- One of four upright walls of a square pedestal that carries a palletizing robot; 1,600 a year.
- Together the walls close a square of 870 mm outside. How they meet at the corners is free, but all four should be the same piece.
- Datum: middle of the square's side, at the top of the floor feet. The top plate's underside is 747 mm up and overhangs the square by 15 mm. The feet support the wall from 250 mm either side of the middle outward.
- A fitter must reach the cable loop and an oil drain under the top plate: leave a way in at least 200 mm wide, up to 600 mm high.
- Worst load on one wall: 16 kN down and 3 kN along it.
- Dusty indoor hall; the pedestal is painted as a whole.

The wall is a flat plate, so it is laser cut from 15 mm S235, which welds well, and needs no bending.

Each plate is 870 − 15 = 855 mm long. One end runs to the corner and the other butts against the next plate's inner face. Set round like a pinwheel, four identical plates close the square.

The opening tapers from 560 mm at the feet to 220 mm at a height of 635 mm. It is wide where the fitter reaches in, and leaves a 112 mm bridge under the top plate to carry the load across. The upper corners have a 12 mm radius.

At the bottom, legs of 155 and 140 mm remain. They start 280 mm from the middle, so 30 mm of foot is left inside for the weld. The 16 kN down give 16,000 / (295 × 15) = 3.6 MPa there. The 3 kN along the wall bend the legs, 1.5 kN on each: even with no help from the bridge, that is 1,500 × 747 / (15 × 140² / 6) = 23 MPa in the narrower one. Together they make 27 MPa, against a yield strength of 235 MPa, so the thickness serves stiffness and welding more than strength.

The part in FreeCAD (millimetres):

```python
"""Pedestal side."""

import FreeCAD as App
import Part
from FreeCAD import Vector

PEDESTAL_H = 800
PEDESTAL_TOP_T = 35
PEDESTAL_SEAT = (192, 2)  # the four seats of the base are milled level after welding: diameter, depth
PEDESTAL_BODY, PEDESTAL_WALL = 870, 15
PEDESTAL_ARCH = (220, 560, 145)  # width at the top and at the floor, depth of its top under the base
FOOT_T = 20


def make_pedestal_side():
    """One of four plates that stand round like a pinwheel, each against the next one's back."""
    height, half = PEDESTAL_H + PEDESTAL_SEAT[1] - PEDESTAL_TOP_T - FOOT_T, PEDESTAL_BODY / 2
    narrow, wide, down = PEDESTAL_ARCH
    arch = PEDESTAL_H - down - FOOT_T
    points = [
        Vector(-half, 0, 0),
        Vector(-wide / 2, 0, 0),
        Vector(-narrow / 2, arch, 0),
        Vector(narrow / 2, arch, 0),
        Vector(wide / 2, 0, 0),
        Vector(half - PEDESTAL_WALL, 0, 0),
        Vector(half - PEDESTAL_WALL, height, 0),
        Vector(-half, height, 0),
    ]
    profile = Part.Face(Part.makePolygon(points + points[:1]))
    side = profile.extrude(Vector(0, 0, PEDESTAL_WALL))
    corners = [
        e for e in side.Edges
        if abs(e.CenterOfMass.y - arch) < 1 and abs(e.Length - PEDESTAL_WALL) < 0.001
    ]
    return side.makeFillet(12, corners)


result = make_pedestal_side()
Part.show(result)
```
